At each end of its stroke, the toothed rack in our transfer switch runs against a fixed steel post. Design the cushion that goes round the post.

The post is 8 in diameter and stands between two plates 34 apart. The rack is 10 thick, runs midway between the plates and moves square to the post. At the end of its normal stroke its flat face must just touch the cushion, 9.0 from the post's axis. From there it may run on by 2.8 at most before other parts collide.

The hardest arrival brings 1.7 J. A person leaning on the hand key pushes steadily with 4.2 N m / 8 mm = 525 N. Nothing holds the cushion along the post, so it must work wherever it has slid to. A coil spring, 12 in outside diameter, runs beside the post, parallel to the rack's stroke. Its axis passes 11.3 to the side of the post's axis and 27.9 in front of the rear plate. Plant rooms reach 40 °C. Plan for 6,000 a year.

The cushion has to absorb 1.7 J in less than 2.8 mm, thousands of times, without a fixing. A plain sleeve does this.

The post and the rack's end position fix the section: bore 8, outside 18, so a wall of 5. I choose polyurethane of 95 Shore A, hard enough to stop the rack within a fraction of that wall. I expect 1.8 mm of give, which leaves 1.0 in hand and means a peak of about 2 x 1.7 / 0.0018 = 1.9 kN. Both figures are to be tested.

The length follows from where the sleeve may lie. To cover a 10 mm rack in the middle of a 34 mm gap from the rear plate, the sleeve needs (34 + 10) / 2 = 22. It can't slide far from there, because the coil spring lies in front of its edge. That edge reaches to 11.3 - 9 = 2.3 beside the spring's axis, where the spring begins 27.9 - √(6² - 2.3²) = 22.4 from the rear plate. This leaves 0.4, so the sleeve must not be made longer. The wall that the rack squeezes lies clear of the spring, and there the remaining 12 gives the rubber room to bulge endwise.

The sleeve is cut straight from tube, so it needs no mould.

The part in OpenSCAD (millimetres):

```openscad
// Stop buffer. A sleeve on the stop post, which ends the rack's travel at one end of its stroke; wherever it lies between the plates, it meets the whole rack

$fn = 96;

PILLAR_D = 8;
BUFFER_D = 18;
BUFFER_L = 22;

eps = 0.01;

difference() {
    cylinder(d = BUFFER_D, h = BUFFER_L, center = true);
    cylinder(d = PILLAR_D, h = BUFFER_L + 2 * eps, center = true);
}
```
